The nose of a 1.03 kg quadcopter hits things and lands on gravel, and this piece takes it. We need 1,000 a year, as cheap spares. It hangs under a 2.5 mm floor plate whose underside is 5.5 mm above the ground, and it should also serve as the front foot. Taking y as negative toward the nose from the aircraft's centre, the plate's front edge is at y = -94 between x = ±8, with corners beside it that reach -97. Two M3 button screws at (±14, -90), heads 5.7 mm across and 1.65 high, pass up through piece and plate into the camera cage. Two more such heads stand under the plate at (±14, -79) and must stay free. The cage above reaches forward to y = -101.5.

It has to give and spring back, so I mould it in TPU. It fills the 5.5 mm between plate and ground and reaches forward to y = -103, 1.5 mm ahead of the cage, so it touches an upright post between the propellers before the cage does while the aircraft is level. But the cage's front reaches up to 25 mm above the ground, 22 mm higher than the bumper's foremost point. Nosed down by more than about 4°, as in forward flight, the cage touches first and has to take that blow itself. There the piece as drawn falls short: it must grow two horns, 3 mm thick, in front of the cage's side rails and up to that 25 mm, so that TPU meets the blow before the metal does. They can rise out of the mould's upper half; whether they show at the edge of the camera's picture has to be tried. Its rear edge stops at about -82.5, just clear of the free screw heads.

The outline is widest at 3 mm height and tapers both ways, which gives faceted flanks that leave a mould parted there. In front, a tongue rises to 8.3 mm between the plate's corners and covers the edge that would otherwise chip. The screw heads sit in recesses 3 mm deep, so they never meet the ground, and clamp a 2.5 mm web. TPU creeps under such a clamp, so these screws need a check now and then. Two pockets, one from above and one from below, take out much of the thick middle, so that it cools more evenly.

CAD program (CadQuery, mm):

```python
"""Chin bumper."""

import cadquery as cq

BOTTOM_Z = 5.5
FITTING_HOLE = 3.4  # clears an M3 screw
CORNER_R = 1.6
PLAY = 0.15
CAGE_SCREW_X = 14
CHIN_SCREW_Y = -90
CLAMP_EDGE = [(29, -33.3), (31.5, -29), (28.5, -24), (21, -15), (21, 5.5), (30, 10), (32.6, 14.5), (29.5, 19), (21.5, 26), (21.5, 32.7)]
BOTTOM_EDGE = [(8, -94), (10.5, -97), (16, -97), (18, -94), (18, -77), (16.2, -74.5), (16.2, -33.3), *CLAMP_EDGE, (17, 37), (17, 69), (14, 75), (14, 84)]
HEAD_ROOM = 6.2
BUMPER_KNEE = 3
BUMPER_PLANS = [(0, [(7.5, -100.5), (10, -100), (17, -102), (19, -98), (19, -86), (15, -82.7)]),
                (BUMPER_KNEE, [(7.5, -102.5), (10, -101.2), (17.6, -103), (20, -98), (20, -83), (15, -82.5)]),
                (BOTTOM_Z, [(7.5, -101.5), (10, -99), (16, -100), (18.6, -97.5), (18.8, -83.5), (15, -82.7)])]
BUMPER_TONGUE = [(BOTTOM_Z, 7.5, -101.5), (8.3, 5, -97.5)]  # height, half width, front
BUMPER_POCKETS = [(BOTTOM_Z, -2.5, -88.5, 18, 7.5), (0, BUMPER_KNEE, -97, 13, 4.5)]  # from z, depth, y, width, length


def both(points):
    """Points of the left side, and their twins on the right."""
    return [(side * x, y) for x, y in points for side in (1, -1)]


def whole(half):
    """The closed outline that a left half and its mirror image make."""
    return [*half, *((-x, y) for x, y in reversed(half))]


def lofted(sections):
    """A solid with straight sides through sections of corner points."""
    return cq.Solid.makeLoft([cq.Wire.makePolygon(section, close=True) for section in sections], True)


CHIN_SCREWS = both([(CAGE_SCREW_X, CHIN_SCREW_Y)])


def faceted(plans):
    """A solid with ruled sides, some slightly twisted, through (height, left half) plans."""
    return lofted([[(x, y, z) for x, y in whole(half)] for z, half in plans])


plate_front = BOTTOM_EDGE[0][1] - 2 * PLAY
tongue = faceted([(z, [(half, front), (half, plate_front)]) for z, half, front in BUMPER_TONGUE])
screw_holes = cq.Workplane("XY").pushPoints(CHIN_SCREWS).circle(FITTING_HOLE / 2).extrude(BOTTOM_Z)
head_cone = cq.Solid.makeCone(HEAD_ROOM / 2 + 0.1, HEAD_ROOM / 2, BUMPER_KNEE)
head_holes = cq.Workplane("XY").pushPoints(CHIN_SCREWS).eachpoint(lambda loc: head_cone.moved(loc), True)

bumper = (
    cq.Workplane(obj=faceted(BUMPER_PLANS))
    .union(cq.Workplane(obj=tongue))
    .cut(screw_holes)
    .cut(head_holes)
)
for z, depth, y, width, length in BUMPER_POCKETS:
    outline = cq.Sketch().rect(width, length).vertices().fillet(CORNER_R)
    pocket = cq.Workplane("XY", origin=(0, y, z)).placeSketch(outline).extrude(depth, taper=3)
    bumper = bumper.cut(pocket)

result = bumper
```
